Two lit push buttons on a powder feeder's cabinet need a housing that stands out from its flat front, where a gloved operator finds them. From a level line on that front, a slot begins 4 mm above, and a wiring opening 202 mm wide runs from 20 to 120 mm below; it need not be sealed. Flat cheeks 232 mm apart close the housing's ends. The buttons need 12 mm holes and 18 mm of depth plus their leads, powder settles on every ledge, and 20 are made a year.

One strip of 2 mm DC01, bent twice, makes floor, front and roof; it is laser-cut and welded to the cabinet. At 20 a year that needs no tool of its own.

The front stands 60 mm out. The buttons take 18 mm of that, counted from the outer face, and 42 mm is left for leads to bend in. The front is upright and 67 mm high, with both buttons one above the other near one end, 32 mm apart, so that a glove presses only one.

The roof rises to the cabinet at 37°, so less powder lies on it than on a flat top, and it ends 1 mm under the level line, clear of the slot. The floor is 112 mm below the line, so the last 8 mm of the wiring opening stays open beneath it.

The part in CadQuery (millimetres):

```python
"""Feeder hood. x out from the cabinet's front, y up."""

import math
import cadquery as cq

CABINET_T = 2
CONTROL_D = 12
HOOD_CONTROLS = (-64, -96)
FLAP_W = 232
BEND_R = 2  # inside radius

# The sloping top runs from (60, -45) to (1.3, -1)
slope = math.atan2(-1 - -45, 60 - 1.3)
out_x, out_y = math.sin(slope), math.cos(slope)  # square to the slope, outward

# Each bend's inner and outer arcs share a centre
outer_r = BEND_R + CABINET_T
bend_x = 60 - outer_r
low_y = -112 + outer_r
high_y = -45 - outer_r * math.tan((math.pi / 2 - slope) / 2)

hood = (
    cq.Workplane("XY", origin=(0, 0, -FLAP_W / 2))
    .moveTo(0, -112)
    .lineTo(bend_x, -112)
    .tangentArcPoint((60, low_y), relative=False)
    .lineTo(60, high_y)
    .tangentArcPoint((bend_x + outer_r * out_x, high_y + outer_r * out_y), relative=False)
    .lineTo(1.3, -1)
    .lineTo(1.3 - CABINET_T * out_x, -1 - CABINET_T * out_y)
    .lineTo(bend_x + BEND_R * out_x, high_y + BEND_R * out_y)
    .tangentArcPoint((60 - CABINET_T, high_y), relative=False)
    .lineTo(60 - CABINET_T, low_y)
    .tangentArcPoint((bend_x, -112 + CABINET_T), relative=False)
    .lineTo(0, -112 + CABINET_T)
    .close()
    .extrude(FLAP_W)
)

controls = (
    cq.Workplane("YZ", origin=(60, 0, 0))
    .pushPoints([(y, FLAP_W / 2 - 20) for y in HOOD_CONTROLS])
    .circle(CONTROL_D / 2)
    .extrude(-CABINET_T)
)

result = hood.cut(controls)
```
